This post ties the floor of a small quadcopter to its roof, at the nose and the tail. The two plates' facing surfaces are 32 mm apart. An M3 x 8 screw comes through each 2 mm plate into the post's end.

Taking an end face as zero, soft holders grip the tail posts over the first 6.5 mm at the floor and the last 6 mm at the roof. Their bores are 5.8 mm and narrow to a 5.3 mm lip in the outermost 0.5 mm, which the post must trap against the plate without cutting it. The holders must not creep along the post.

The plates end 3.3 mm from the post's axis, and the post should not stand out beyond them. Reckon with 15 N of compression in flight, plus knocks. Damp grass and sand are normal. Weight matters. The yearly need is 8,000.

At 8,000 a year, turning from bar suits this small round post. I choose aluminium 6061-T6 for weight and anodise it against damp.

The ends are 6 mm across, inside the plates' 3.3 mm radius, and are knurled up to 5.5 mm from the end face so that the soft bores bite and do not creep. A 0.5 mm chamfer on each end leaves room for the holder's lip, which is caught between post and plate.

Between the ends the post slims to 5 mm to save weight. The weakest section is where the M3 thread runs under this waist: 12.6 mm² is left, so 15 N gives only 1.2 MPa.

Each screw reaches 6 mm into the post, twice its diameter. The thread is 9 mm deep and the drilled core 11 mm, so the screw never bottoms. Both ends are alike, and the post cannot be fitted the wrong way up.

The model, in CadQuery:

```python
"""Long standoff."""

import math
import cadquery as cq

LONG_STANDOFF = 32
M3 = 3
M3_CORE = 2.5
POST_D, POST_WAIST, KNURL_L, POST_TAPER, POST_CHAMFER = 6, 5, 5.5, 1, 0.5
TAP_DEPTH, CORE_DEPTH = 9, 11
length = LONG_STANDOFF

r, waist, point = POST_D / 2, POST_WAIST / 2, M3_CORE / 2 / math.tan(math.radians(59))
end = [(0, CORE_DEPTH + point), (M3_CORE / 2, CORE_DEPTH), (M3_CORE / 2, TAP_DEPTH), (M3 / 2, TAP_DEPTH), (M3 / 2, 0),
       (r - POST_CHAMFER, 0), (r, POST_CHAMFER), (r, KNURL_L), (waist, KNURL_L + POST_TAPER)]
post = (
    cq.Workplane("XZ")
    .polyline(end + [(x, length - z) for x, z in reversed(end)])
    .close()
    .revolve(360, (0, 0, 0), (0, 1, 0))
)

result = post
```
